On top of a grapple's hub stands a short column that carries the lifting pin.

Datum: the top of the hub's steel plate, on the centre line.
- Pin axis: level, 80 mm up. Two round bosses, 84 mm in diameter, hold the pin. Their collars seat on flat, parallel outer faces 200 mm apart.
- The bosses reach inward to 66.5 mm from the middle. Between them a link with a 65 mm ear radius swings ±26°.
- A slotted cover plate, 184 mm square, rests on the column's top, 138 mm up.
- Pull 36 kN upward, with a 1.6 kNm moment from off-centre loads.
- Outdoors and wet; knocked by trunks.

Make 40 a year.

Square tube gives the two flat, parallel faces as bought, and it is stiff in both directions. Two separate cheeks would need gussets against the off-centre moment.

I use S355 tube, 200 × 200 × 12, sawn to 138 mm and welded to the hub. At the boss holes about 6,400 mm² of steel remains, so 36 kN gives only 6 MPa. Strength does not set the wall. The cover does: the 176 mm opening gives its 184 mm square a 4 mm seat all round, and an 8 mm ledge is left outside for the weld.

The inside also clears the link's 65 mm ear by 23 mm at the sides. Both Ø84.2 holes are milled through in line, 80 mm up, with 0.2 mm of play for the bosses. About 16 mm of wall stays above them.

CAD program (CadQuery, mm):

```python
"""Post."""

import cadquery as cq

WELD_PLAY = 0.2  # on the diameter, round a boss that is welded in
PLATE_T = 20
HEAD_PLATE_H = 995
POST_W, POST_T, POST_R, POST_TOP = 200, 12, 36, 1165
LIFT_H = 1095
POST_BOSS_D = 84
POST_H = HEAD_PLATE_H + PLATE_T
POST_L = POST_TOP - POST_T - POST_H

post = (
    cq.Workplane("XY")
    .box(POST_W, POST_W, POST_L, centered=(True, True, False))
    .edges("|Z")
    .fillet(POST_R)
    .faces("|Z")
    .shell(-POST_T)
)
boss_holes = (
    cq.Workplane("YZ")
    .center(0, LIFT_H - POST_H)
    .circle((POST_BOSS_D + WELD_PLAY) / 2)
    .extrude(POST_W, both=True)
)

result = post.cut(boss_holes)
```
